Design the block that joins three frame plates at a corner of a 150 mm balancing cube. One of these blocks is also the point the whole cube stands on.

Requirements, measured from the cube's corner:
- Three plates, each 3 mm thick, meet at right angles and finish flush with the cube's faces.
- Each has one countersunk M3 clearance hole, 9.7 mm from both neighbouring faces.
- On every face the plate keeps 4 mm away from one cube edge. It also keeps 4 mm from the other edge up to 11 mm from the corner, then curves out to reach it at 15 mm. Its own corner has a 5 mm radius.
- This outline repeats in the same rotation round the corner. Seen from outside, with the corner at the lower right, each plate keeps away from the upright edge and curves out to the level one.
- Load: 1.85 kg resting on the tip, and frequent topples onto a table at about 1 m/s.
- Plates come off for service.
- Four a year.

One of these blocks is a bare standing point that gets knocked, so the material is stainless 304, which dents less readily than soft aluminium. A 15 mm cube reaches just to where the plates regain the cube's edges.

Each of three faces has a seat 3 mm deep, so the plates finish flush. Round it stands a lip 3.85 mm wide, which leaves 0.15 mm of play to the plate. The seat's inside corner has a radius of 5.15 mm, so an end mill of up to 10 mm can cut it. The same seat repeats in rotation on all three faces, and that makes the block handed.

An M3 thread runs right through from each seat. All three axes cross at one point, 9.7 mm below each face, and the crossing holes begin at 9.7 − 1.5 = 8.2 mm. A screw 8 mm long therefore clears them and still has 5 mm in the steel below the plate. Screws 10 mm long would hit one another.

The part in CadQuery (millimetres):

```python
"""Right corner."""

import cadquery as cq

PLATE_T = 3
CORNER = 15
CORNER_LIP = 4
SEAT_R = 5
SEAT_PLAY = 0.15
CORNER_SCREW = 9.7
M3 = 3


def corner_lip(plane):
    """What stands beside a plate's ear on one face of a corner block."""
    lip, end = CORNER_LIP - SEAT_PLAY, CORNER - CORNER_LIP
    return (
        cq.Workplane(plane)
        .moveTo(lip, lip + SEAT_R + SEAT_PLAY)
        .lineTo(lip, CORNER)
        .lineTo(0, CORNER)
        .lineTo(0, 0)
        .lineTo(end + lip, 0)
        .radiusArc((end, lip), -lip)
        .lineTo(lip + SEAT_R + SEAT_PLAY, lip)
        .radiusArc((lip, lip + SEAT_R + SEAT_PLAY), SEAT_R + SEAT_PLAY)
        .close()
        .extrude(PLATE_T)
    )


CORNER_FACES = ("XY", "YZ", "ZX")

corner = cq.Workplane("XY").box(CORNER, CORNER, CORNER, centered=False)
for face in CORNER_FACES:
    ear = (
        cq.Workplane(face)
        .rect(CORNER, CORNER, centered=False)
        .extrude(PLATE_T)
        .cut(corner_lip(face))
    )
    corner = corner.cut(ear)
for face in CORNER_FACES:  # tapped right through
    screw = (
        cq.Workplane(face)
        .center(CORNER_SCREW, CORNER_SCREW)
        .circle(M3 / 2)
        .extrude(CORNER)
    )
    corner = corner.cut(screw)

result = corner
```
